- Holds a pair of ball bearings in their housing by the outer rings.
- Bearings: 24 mm outside. The outer ring's flat face runs from 20.2 to 23.4 mm diameter; the inner ring, up to 15.8 mm, turns.
- The pair stands 0.1 mm out of the housing's face.
- Housing: 33 mm across at that face, four M2 threads 5 mm deep at radius 14.1 mm, at 45°. It goes in this end first through a 33 mm hole, with the retainer already on.
- Screw heads on the turning shaft pass 2.5 mm from the bearing's face, out to 11.5 mm radius.
- Load: 100 N along the shaft.
- Indoors, clean, dry.
- Annual need: 200.

A plain ring is enough, turned from 6061-T6 and drilled.

Its 21 mm bore overlaps the outer ring's flat face by 1.2 mm all round and stays 2.6 mm clear of the turning inner ring. The outside is 32.8 mm, so it leads the housing through the 33 mm hole with 0.1 mm to spare all round.

The shaft's passing screw heads leave 2.5 mm. The ring is 2 mm thick, which keeps a 0.5 mm gap and still gives the countersinks a full seat. Their heads lie flush.

It rests on the bearings, 0.1 mm off the housing, so the screws' pull goes into the outer rings and takes up all end play. Each of the four M2 screws carries 25 N of the shaft's load, about 12 MPa on its 2.07 mm² section. A 6 mm screw puts about 4 mm of thread into the housing.

The part in build123d (millimetres):

```python
"""Retainer. Z runs along the shaft: the bearing's face is at z = -3.5, and the countersunk face, at z = -5.5, looks down."""

from math import cos, radians, sin
from build123d import *

CLEAR = {2: 2.2, 2.5: 2.7, 3: 3.4, 4: 4.5}
LEAD_IN = 0.3
DRUM_PILOT = 33
CAP_HEAD_D = 3.8
BEARING_U = -3.5
NOSE_U = -5.5
LIP_D = 21
RETAINER_SCREW_R = 14.1
UP, DOWN = (Align.CENTER, Align.CENTER, Align.MIN), (Align.CENTER, Align.CENTER, Align.MAX)


def polar(radius, count, start=45):
    """Points at even steps on a circle."""
    return [(radius * cos(radians(start + 360 * k / count)), radius * sin(radians(start + 360 * k / count))) for k in range(count)]


RETAINER_SCREWS = polar(RETAINER_SCREW_R, 4)


def holes(plane, places, d, depth, mouth=0):
    """Holes that go down from a plane; mouth is the diameter of a 90 degree countersink."""
    with Locations(plane), Locations(*places):
        Cylinder(d / 2, depth, align=DOWN, mode=Mode.SUBTRACT)
        if mouth:
            Cone(d / 2, mouth / 2, (mouth - d) / 2, align=DOWN, mode=Mode.SUBTRACT)


def upward(z):
    """A plane for holes that go up."""
    return Plane((0, 0, z), (1, 0, 0), (0, 0, -1))


with BuildPart() as retainer:
    with Locations((0, 0, NOSE_U)):
        Cylinder(DRUM_PILOT / 2 - 0.1, BEARING_U - NOSE_U, align=UP)
    face = upward(NOSE_U)
    holes(face, [(0, 0)], LIP_D, BEARING_U - NOSE_U, LIP_D + 2 * LEAD_IN)
    holes(face, RETAINER_SCREWS, CLEAR[2], BEARING_U - NOSE_U, CAP_HEAD_D)

result = retainer.part
```
